A spray nozzle hangs from a drone's arm on a rubber root, so that it can yield when it strikes the crop. This part is the hard face of that root: the rubber is vulcanised to its underside and it screws up against the arm's clamp.

Put the datum at the rubber's centre, x along the arm. The rubber is 17 mm across where it joins. The clamp's flat face is 16 mm wide, with two M3 threads at (-11, 4.5) and (11, -4.5), usable for 6 mm. The screws are M3 x 8 with 5.7 mm heads, driven from below beside the rubber.

Rod and nozzle weigh under 0.1 kg, about 2 N at 2 g; the rubber softens the blows. It is wet with farm chemicals. 1,200 a year.

A flat plate does the whole job, so I laser cut it from 5052 sheet and anodise it against the chemicals. There is nothing to bend.

At 3 mm thick it leaves 5 mm of an M3 x 8 screw in the thread, inside the usable 6. The 2 N load needs far less metal than that.

The width is 18 mm, which gives the 17 mm rubber a border of 0.5 mm each side. The length is 31 mm, leaving 2.8 mm of metal outside each 3.4 mm hole. The holes lie 11.9 mm from the centre, so a screw head clears the rubber by 0.5 mm and can be driven after moulding. The corners are rounded 3 mm.

The part in CadQuery (millimetres):

```python
"""Boot plate."""

import cadquery as cq

CLEAR = {2.5: 2.7, 3: 3.4, 4: 4.5, 5: 5.5}
BOOT_L = 31
BOOT_W = 18
BOOT_T = 3
BOOT_SCREWS = [(-11, 4.5), (11, -4.5)]

plate = (
    cq.Workplane("XY")
    .rect(BOOT_L, BOOT_W)
    .extrude(BOOT_T)
    .edges("|Z")
    .fillet(BOOT_T)
    .faces(">Z")
    .workplane(origin=(0, 0, BOOT_T))
    .pushPoints(BOOT_SCREWS)
    .hole(CLEAR[3])
)

result = plate
```
